A motor controller board rides on each arm of a drone, in the rotor's downwash, and needs a cover that keeps out spray and carries off its heat. Take the middle of four M3 screws, which come up through a flat support at 18 mm along the arm and 24 mm across, as datum. The screws end 6 mm above the support. The board reaches from 38 mm inboard to 50 mm outboard, is 36 mm wide, and its power stages end 13 mm above the support. Three phase leads leave outboard through a rubber boot 18 mm wide and 6 mm high, resting on the support; the supply, signal and lamp leads come up through the support at the datum. The turning motor begins 74 mm outboard, and the blades sweep 38 mm above the support. The board will be potted. 360 a year.

The heat leaves through the tops of the power stages, so the cover has to be metal and its ceiling has to touch them. I mill it from 6061-T6 and anodise it.

The room is 13 mm deep, so the stages bond straight to the ceiling. Eleven slots, 3 mm wide and 6 mm deep, run across the top for the downwash. They leave 3 mm of roof over the room.

- **Outside:** 102 × 54 × 22 mm, which stays 16 mm under the blades and 18 mm short of the motor.
- **Room:** 96 × 40 mm with 6 mm corners for the cutter. It fits between the two rows of screws, so the thick side walls hold four blind M3 threads, 7.5 mm deep, and no potting leaks out through them.
- **Notch:** 18 × 6 mm in the outboard end, for the boot.

Once the boot fills the notch, the case is open only below, so it is potted upside down like a cup.

The part in CadQuery (millimetres):

```python
"""ESC case: x outboard along the arm, z up, 0 on the axis of the arm's tube under the motor; the brief's datum is at (-126, 0, 26)."""

import cadquery as cq

PITCH = {3: 0.5, 4: 0.7, 5: 0.8, 6: 1.0, 8: 1.25}
BOTH = (1, -1)
ON_BASE = (True, True, False)


def corners(x, y):
    return [(a * x, b * y) for a in BOTH for b in BOTH]


ESC_FROM, ESC_TO, ESC_W, ESC_FOOT, ESC_CEILING, ESC_TOP, ESC_WALL, ESC_CORNER, ESC_CHAMFER = -172, -70, 54, 26, 39, 48, 3, 4, 5
ESC_CLAMP_X = -126
ESC_BOSS_R = 4
ESC_SCREWS = [(ESC_CLAMP_X + x, y) for x, y in corners(18, 24)]
ESC_SLOT_W, ESC_SLOT_DEPTH, ESC_ROOM_R, ESC_THREAD = 3, 6, 6, 7.5
ESC_SLOTS = [ESC_FROM + 5 + 5 * k for k in range(9)] + [ESC_TO - 6, ESC_TO - 12]
PHASE_NOTCH = (18, 6)


def drill(points, d, depth):
    """Blind threads up from the foot; a blind thread has its core hole three pitches deeper."""
    foot = cq.Workplane("XY", origin=(0, 0, ESC_FOOT)).pushPoints(points)
    thread = foot.circle(d / 2).extrude(depth)
    core = foot.circle(round(d - PITCH[d], 1) / 2).extrude(depth + 3 * PITCH[d], combine=False)
    return thread.union(core)


ESC_X, ESC_L = (ESC_FROM + ESC_TO) / 2, ESC_TO - ESC_FROM


def esc_room():
    """The room for the controller board, a rounded rectangle in plan between the two rows of screws."""
    waist = ESC_SCREWS[0][1] - ESC_BOSS_R
    return (
        cq.Workplane("XY", origin=(ESC_X, 0, ESC_FOOT))
        .box(ESC_L - 2 * ESC_WALL, 2 * waist, ESC_CEILING - ESC_FOOT, centered=ON_BASE)
        .edges("|Z")
        .fillet(ESC_ROOM_R)
    )


outline = (
    cq.Workplane("XY", origin=(ESC_X, 0, ESC_FOOT))
    .box(ESC_L, ESC_W, ESC_TOP - ESC_FOOT, centered=ON_BASE)
    .edges("|Z")
    .fillet(ESC_CORNER)
)
notch = cq.Workplane("XY", origin=(ESC_TO - ESC_WALL, 0, ESC_FOOT)).box(2 * ESC_WALL, *PHASE_NOTCH, centered=ON_BASE)
slots = (
    cq.Workplane("XY", origin=(0, 0, ESC_TOP))
    .pushPoints([(x, 0) for x in ESC_SLOTS])
    .rect(ESC_SLOT_W, ESC_W)
    .extrude(-ESC_SLOT_DEPTH)
)

case = (
    cq.Workplane("XY", origin=(ESC_X, 0, ESC_FOOT))
    .box(ESC_L, ESC_W, ESC_TOP - ESC_FOOT, centered=ON_BASE)
    .edges("|X and >Z")
    .chamfer(ESC_CHAMFER)
    .intersect(outline)
    .cut(esc_room())
    .cut(notch)
    .cut(slots)
    .cut(drill(ESC_SCREWS, 3, ESC_THREAD))
)

result = case
```
